- Covers the worm drive behind a heated microscope slide, and holds down the slide's rear end.
- Datum, mm: the motor's axis, z from the underside of the module's base. The base's top is z 8.
- Two M2.5 x 16 screws at x ±11.5, y 11.5 go down into the motor, whose face is at z 6 with threads 5 deep.
- Bearing blocks on the base: x ±14.3 to ±16.8, y −16 to −4, top z 22.5. The housing is lowered over them.
- Wheel: axis y −10, z 18, 13 across, 5 wide. Worm: 9 across, up to z 21.
- Swinging arms pass outside x ±16.9.
- A snap cap fills a window x ±10, y −18 to −2; its barbs catch at z 19, y −15.4 and −4.6.
- Slide: top z 13, rear end y −26 to −27. A wet cover lifts it with 1.3 N.
- 101 °C heater plate under the slide: rear end y −25.8, top z 12, side lips up to z 12.7; steam and solvents.
- Gutter rim on the base, behind the slide's rear end: y −21.9 to −20.8, top z 10.5.
- 7,200 a year.

Heat, steam and solvents beside a 101 °C plate rule out the cheap plastics. PPS with 40% glass stands them and stays stiff, and 7,200 a year pay for a mould.

The shape is a box with 2 mm walls and 1 degree of draft, open below, so it comes out in a straight pull. Notches from below clear the bearing blocks by 0.1 mm in y. The sides stop at x 16.8, inside the swinging arms.

The wheel's top is at z 24.5 and the roof lies from 23 to 25, so the wheel stands up into the window. Four ledges hang from the roof beside it, and the cap's barbs catch under them.

The screws sit in corner pockets with seats at z 18. A 16 mm screw then ends at z 2, with 4 mm in the motor.

Two hooks, 3 mm wide, reach over the slide with their undersides at z 13.3. They overlap a 76 mm slide by 1.8 mm.

The hooks' feet are too close to the hot plate. Their front is at y −25.7, 0.1 mm behind the plate, and they reach down to z 11, 1 mm below its top. The notches alone let the housing shift by 0.1 mm, so with any error in length a foot can land on the plate and keep the housing from seating. The plate must be cut 0.5 mm shorter, to end at y −26.3, which leaves 0.6 mm.

The model, in CadQuery:

```python
"""Gear housing."""

import cadquery as cq


def both(half, middle=0):
    return middle - half, middle + half


def grid(us, vs):
    return [(u, v) for v in vs for u in us]


CLEAR = {2.5: 2.9, 3: 3.4, 4: 4.5, 5: 5.5, 6: 6.6, 8: 9}
MOTORS = {  # NEMA 11, 14, 17 and 23 faces: side, length, hole square, thread, pilot, shaft, shaft length
    11: (28, 40, 23, 2.5, 22, 5, 15),
    14: (35, 20, 26, 3, 22, 4, 14),
    17: (42, 38, 31, 3, 22, 5, 20),
    23: (57, 76, 47.14, 4, 38.1, 6.35, 27),
}
DRAFT, PIN_DRAFT = 1, 0.6
SLIDE = (25.4, 76, 1)  # ISO 8037 microscope slide
BASE_H = 8
MOTOR_HOLE = MOTORS[11][2] / 2
REAR_MOTOR_SCREWS = grid(both(MOTOR_HOLE), [MOTOR_HOLE])
HEATER_Z = (9, 12)
SLIDE_Y = -64
SLIDE_TOP = HEATER_Z[1] + SLIDE[2]
SLIDE_ENDS, SLIDE_CATCH = (SLIDE_Y - SLIDE[1] / 2 - 0.1, SLIDE_Y + SLIDE[1] / 2 + 0.3), 2  # between clip and hooks, which reach over a slide of 75 to 76
SLIDE_HOOKS, SLIDE_HOOK, SLIDE_HOOK_Z = both(12.5), 3, (11, SLIDE_TOP + 0.3, 15)  # on the gear housing: their foot, underside and top
WORM_MODULE = 0.5
WORM_D = 8
WHEEL_TEETH = 24
COVER_AXIS = (-(WORM_D + WORM_MODULE * WHEEL_TEETH) / 2, 18)
HOUSING_X, HOUSING_Y, HOUSING_TOP, HOUSING_WALL = both(16.8), (-20.5, 16), 25, 2
HOUSING_NOTCH = 18  # height of the seats of its screws
TRUNNION_X, TRUNNION_Y, TRUNNION_TOP = (14.3, HOUSING_X[1]), both(6, COVER_AXIS[0]), 22.5  # the cover's bearings, on the base
CAP_WINDOW = (both(10), (-18, -2))
CAP_Y = (-19.8, -0.2)
CAP_ARMS = both(5.4, sum(CAP_Y) / 2)
CAP_ARM = 3
CAP_CATCH = 19
PRY_NOTCH = (both(3), (-1, 3), (HOUSING_TOP, HOUSING_TOP - 0.8))


def oblongs(centres, width, height, z, radius=0, draft=0):
    """Like rectangles, with round corners, extruded from z[0] to z[1]; with draft they narrow on the way."""
    sketch = cq.Sketch().push(centres).rect(width, height).reset()
    if radius:
        sketch = sketch.vertices().fillet(radius).reset()
    return cq.Workplane("XY", origin=(0, 0, z[0])).placeSketch(sketch).extrude(z[1] - z[0], taper=draft)


def block(x, y, z, radius=0, draft=0):
    """A rectangle extruded between the limits x, y and z."""
    return oblongs([(sum(x) / 2, sum(y) / 2)], x[1] - x[0], y[1] - y[0], z, radius, draft)


def trunnion_notch(side):
    return sorted(side * x for x in (TRUNNION_X[0] - 0.5, TRUNNION_X[1] + 1)), (TRUNNION_Y[0] - 0.1, TRUNNION_Y[1] + 0.1), (BASE_H, TRUNNION_TOP + 0.2)


def hook_relief(x):
    """Under a hook the wall has no draft, so that the core draws out."""
    return both(SLIDE_HOOK / 2, x), (SLIDE_ENDS[1], HOUSING_Y[0] + 0.2), (BASE_H, SLIDE_HOOK_Z[0])


def make_gear_housing():
    inner_x, inner_y = both(HOUSING_X[1] - HOUSING_WALL), (HOUSING_Y[0] + HOUSING_WALL, HOUSING_Y[1] - HOUSING_WALL)
    corners = [(1.3 * x, 1.3 * y) for x, y in REAR_MOTOR_SCREWS]
    (foot, under, top), stop, root = SLIDE_HOOK_Z, SLIDE_ENDS[1], HOUSING_Y[0] + 1
    tip = stop - SLIDE_CATCH - 0.1

    # the slide's rear end lies under the hooks
    slide_room = (
        cq.Workplane("YZ")
        .polyline([(tip, foot), (stop, foot), (stop, under), (tip + 0.5, under), (tip, under + 0.5)])
        .close()
        .extrude(HOUSING_X[1], both=True)
    )
    hooks = [
        block(both(SLIDE_HOOK / 2, x), (tip, root), (foot, top), draft=PIN_DRAFT).cut(slide_room)
        for x in SLIDE_HOOKS
    ]

    housing = block(HOUSING_X, HOUSING_Y, (BASE_H, HOUSING_TOP), radius=2, draft=DRAFT)
    housing = housing.cut(block(inner_x, inner_y, (BASE_H, HOUSING_TOP - HOUSING_WALL), radius=1, draft=DRAFT))

    room = block(both(inner_x[1] + 1), (inner_y[0] - 1, inner_y[1] + 1), (BASE_H, HOUSING_TOP - 1)).intersect(
        oblongs(corners, 17, 17, (HOUSING_TOP, HOUSING_NOTCH - HOUSING_WALL), radius=3, draft=DRAFT)
    )
    posts = oblongs(
        [(1.05 * x, y + 0.3) for x, y in REAR_MOTOR_SCREWS], 7.4, 6.8, (HOUSING_NOTCH, BASE_H), radius=1.5, draft=DRAFT
    )
    screw_holes = (
        cq.Workplane("XY", origin=(0, 0, BASE_H))
        .pushPoints(REAR_MOTOR_SCREWS)
        .circle((CLEAR[2.5] + 0.2) / 2)
        .extrude(HOUSING_NOTCH - BASE_H, taper=PIN_DRAFT)
    )
    housing = (
        housing.union(room)
        .union(posts)
        .cut(oblongs(corners, 13, 13, (HOUSING_TOP, HOUSING_NOTCH), radius=2, draft=DRAFT))
        .cut(screw_holes)
    )

    # the cap's barbs catch under the ledges
    ledges = oblongs(
        grid(both(CAP_WINDOW[0][1] + 0.8), CAP_ARMS), 1.6, CAP_ARM, (HOUSING_TOP - HOUSING_WALL, CAP_CATCH), draft=0.5
    )
    housing = (
        housing.union(ledges)
        .cut(block(*CAP_WINDOW, (HOUSING_TOP, HOUSING_TOP - HOUSING_WALL), radius=1))
        .cut(block(*PRY_NOTCH))
    )

    for hook in hooks:
        housing = housing.union(hook)
    for x in SLIDE_HOOKS:
        housing = housing.cut(block(*hook_relief(x)))
    for side in (-1, 1):  # it drops over the trunnions
        housing = housing.cut(block(*trunnion_notch(side), draft=0.5))
    return housing


result = make_gear_housing()
```
